Needed: a cover for the front and rear of a small robot car's body, 4,000 a year. It also carries lamps and sensors, and takes knocks from chair legs at about 0.8 m/s with 2.1 kg behind them.

Datum: the body's end plane and its centreline, in mm.

- It slides over two side channels, 36 high and 140 apart over their outsides. Their flanges start 11.2 behind the end plane. Ahead of these, narrow noses reach to 2 behind it, 21 high there and 30 high at 9.7.
- M3 threads in the flanges lie at ±64 across and 15.7 back, above and below.
- Top and bottom plates, 1.5 thick, start 20 back; the top must be flush.
- All parts are powder coated, some 0.06 a coat.
- At the rear, two M3 studs stand on top at ±18, 15.7 back.
- 5 mm lamps sit at ±44.5 and a sounder in the middle; sensors use M3 screws.

The noses leave the corners free, so the cover can be bevelled there. One strip of 1.5 mm aluminium 5052-H32 takes four bends, 38 and 52 degrees above and the same below, at a 1.5 mm inside radius.

It is folded 39.5 mm high, so 36.5 mm inside over the 36 mm channels. Four coats take 0.24 mm of that play; without it the cover would jam. It is set flush at the top, and the lower screws draw up the rest. At 19.7 mm deep it stops 0.3 mm short of the plates.

The lower half repeats the upper, so one piece serves both ends, either way up. The top and bottom rows have seven 3.3 mm holes 18 mm apart, which include the places for the two studs. Each bevel has nine more. The face has 5.2 mm lamp holes and an 8 mm sound hole. Holes beside the bends are drilled after folding, so that they stay round. Dents from chair legs are to be tested.

The model, in FreeCAD:

```python
"""End cap. Its face lies on z = 0 and its flanges rise along z. The lower half repeats the upper one."""

import FreeCAD as App
import Part
from FreeCAD import Vector
from math import cos, pi, radians, sin, tan

BODY_L, BODY_W, BODY_H = 196, 140, 39
SHEET = 1.5  # deck, floor, rails and end caps, bent at an inside radius of one thickness
PLATE_L, PLATE_R, SEAM = 156, 1.5, 0.3  # deck and floor, and their gap to the caps
SCREW_X = 64
CAP_SCREW_Y = 82.3
M3_CLEAR = 3.4
SPARE_HOLE = 3.3
BEVEL_RISE, BEVEL_ANGLE = 8, 38
BEVEL_RUN = BEVEL_RISE / tan(radians(BEVEL_ANGLE))
CAP_PLAY = 0.5  # over the rails: four coats of powder take 0.24, and the lower screws draw up the rest
CAP_H = BODY_H + CAP_PLAY
FACE_H = CAP_H - 2 * BEVEL_RISE
CAP_DEPTH = (BODY_L - PLATE_L) / 2 - SEAM
TOP_ROW, BEVEL_ROW = (18, 7), (15, 9)  # pitch, count
HORN_HOLE, RING_D, RING_HOLE = 8, 17, 2.5
SENSOR_X, LAMP_X, LAMP_HOLE = 18, 44.5, 5.2


def polar(r, angle):
    return r * cos(angle), r * sin(angle)


def row(pitch, count):
    return [(i - (count - 1) / 2) * pitch for i in range(count)]


def bent_block(section, radius):
    """Extrude a (y, z) section over the body's width and round its bends."""
    points = [Vector(-BODY_W / 2, y, z) for y, z in section]
    block = Part.Face(Part.makePolygon(points + points[:1])).extrude(Vector(BODY_W, 0, 0))
    bends = [e for e in block.Edges if e.BoundBox.XLength > 1 and e.CenterOfMass.z < CAP_DEPTH - 1]
    return block.makeFillet(radius, bends)


def drill(d, point, outward):
    """Cylinder through the sheet whose outer face holds the point."""
    return Part.makeCylinder(d / 2, 3 * SHEET, point + outward * SHEET, -outward)


CAP_SECTION = [(-CAP_H / 2, CAP_DEPTH), (-CAP_H / 2, BEVEL_RUN), (-FACE_H / 2, 0), (FACE_H / 2, 0), (CAP_H / 2, BEVEL_RUN), (CAP_H / 2, CAP_DEPTH)]
CAP_ROW_Z = BODY_L / 2 - CAP_SCREW_Y
CAP_FACE_HOLES = [(0, HORN_HOLE), *[(side * x, d) for x, d in ((SENSOR_X, SPARE_HOLE), (LAMP_X, LAMP_HOLE)) for side in (1, -1)]]
CAP_RING_HOLES = [(x + dx, dy) for x, count in ((-LAMP_X, 4), (0, 8), (LAMP_X, 4)) for dx, dy in (polar(RING_D / 2, 2 * pi * k / count) for k in range(count))]

# inside of the sheet
inner_y = CAP_H / 2 - SHEET
inner_bend_z = BEVEL_RUN + SHEET * tan(radians(BEVEL_ANGLE / 2))
inner_face_y = FACE_H / 2 - SHEET * tan(radians((90 - BEVEL_ANGLE) / 2))
INNER_SECTION = [(-inner_y, CAP_DEPTH), (-inner_y, inner_bend_z), (-inner_face_y, SHEET), (inner_face_y, SHEET), (inner_y, inner_bend_z), (inner_y, CAP_DEPTH)]

cap = bent_block(CAP_SECTION, 2 * SHEET).cut(bent_block(INNER_SECTION, SHEET))

# free corners of the flanges
corners = [e for e in cap.Edges if e.CenterOfMass.z > CAP_DEPTH - 0.01 and e.BoundBox.YLength > SHEET / 2]
cap = cap.makeFillet(PLATE_R, corners)

down = Vector(0, 0, -1)
holes = [drill(d, Vector(x, 0, 0), down) for x, d in CAP_FACE_HOLES]
holes += [drill(RING_HOLE, Vector(x, y, 0), down) for x, y in CAP_RING_HOLES]
for side in (1, -1):
    outward = Vector(0, side, 0)
    for x in row(*TOP_ROW):
        holes.append(drill(SPARE_HOLE, Vector(x, side * CAP_H / 2, CAP_ROW_Z), outward))
    for x in (-SCREW_X, SCREW_X):
        holes.append(drill(M3_CLEAR, Vector(x, side * CAP_H / 2, CAP_ROW_Z), outward))
    outward = Vector(0, side * cos(radians(BEVEL_ANGLE)), -sin(radians(BEVEL_ANGLE)))
    for x in row(*BEVEL_ROW):
        holes.append(drill(SPARE_HOLE, Vector(x, side * (CAP_H - BEVEL_RISE) / 2, BEVEL_RUN / 2), outward))

result = cap.cut(holes)
Part.show(result)
```
